A robot's round camera unit needs a mount that holds a camera and a protective glass on one axis. Depths are from the unit's flat front face, which is 12 mm thick and has a 66.2 mm hole. The camera's lens is 29.8 mm across and stands 14 mm forward of its mounting plate; the plate takes M3 screws 48 mm apart. The glass is 50 mm across and 4 mm thick. From the middle of the lens's front, the view must be free for 45° to every side, without bright reflections. Behind the face there is 150 mm of room for mount and camera. One is made, for indoor use.

Lens and glass must share an axis, so I turn the mount from aluminium bar. Every inner diameter shrinks toward the rear, and all can be bored from the front in one chucking.

The 66 mm body passes through the hole with 0.1 mm a side, and a 74 mm flange, 5 mm thick, stops on the front face. Epoxy under the flange keeps the mount from sliding out forward. The body ends 34 mm deep. There the camera's plate is screwed into two M3 threads, midway in the wall between the 30 mm bore and the outside.

The lens's front then lies 20 mm deep. The glass rests on a ledge at 10 mm, in a 50.2 mm seat, and stays clear of the lens. Epoxy round its edge holds it there. The mouth opens to 60 mm at the front edge, 25 mm from the lens: atan(30 / 25) = 50°, so 45° is free. Black paint keeps reflections down.

The part in build123d (millimetres):

```python
"""Lens barrel."""

import math
from functools import cache
from build123d import *

PITCH = {2: 0.4, 3: 0.5, 4: 0.7, 5: 0.8, 6: 1.0, 8: 1.25, 12: 1.75}
CORE = {2: 1.6, 3: 2.5, 4: 3.3, 5: 4.2, 6: 5.0, 8: 6.8}
LEAD_IN = 0.5
LENS_R = 37
BARREL_R = 33
BARREL_LENGTH = 34
Z = Vector(0, 0, 1)


def half_section(*corners):
    """A turned piece's half section from (radius, z) corners; a third number chamfers that corner."""
    points = []
    for k, corner in enumerate(corners):
        here = Vector(corner[:2])
        sides = (corners[k - 1], corners[(k + 1) % len(corners)]) if len(corner) > 2 else ()
        points += [here + (Vector(side[:2]) - here).normalized() * corner[2] for side in sides] or [here]
    return Face(Wire.make_polygon([(p.X, 0, p.Y) for p in points]))


def drill_point(d):
    return d / 2 / math.tan(math.radians(59))


@cache
def tapped(d, depth):
    """A blind thread at its major diameter, with the core drilled two pitches deeper."""
    core, floor = CORE[d] / 2, -depth - 2 * PITCH[d]
    return Solid.revolve(half_section((0, 1), (d / 2, 1), (d / 2, -depth), (core, -depth), (core, floor), (0, floor - drill_point(2 * core))), 360, Axis.Z)


def cut(tool, places):
    add([place * tool for place in places], mode=Mode.SUBTRACT)


def facing(point, way):
    """A place whose +z looks that way: where a screw or drill comes from."""
    return Plane(origin=point, z_dir=way).location


def polar(radius, angle, z=0.0):
    return Vector(radius * math.cos(math.radians(angle)), radius * math.sin(math.radians(angle)), z)


def around(count, start=0.0):
    return [start + 360 * k / count for k in range(count)]


def circle_of(radius, angles, z, way=Z):
    return [facing(polar(radius, angle, z), way) for angle in angles]


back = -BARREL_LENGTH
with BuildPart() as barrel:
    revolve(half_section((15, back, LEAD_IN), (BARREL_R, back, 1), (BARREL_R, 0), (LENS_R, 0), (LENS_R, 5, 1.5), (30, 5), (25.1, -2), (25.1, -10), (22, -10), (15, back + 12)), Axis.Z)
    cut(tapped(3, 7), circle_of(24, around(2), back, -Z))

result = barrel.part
```
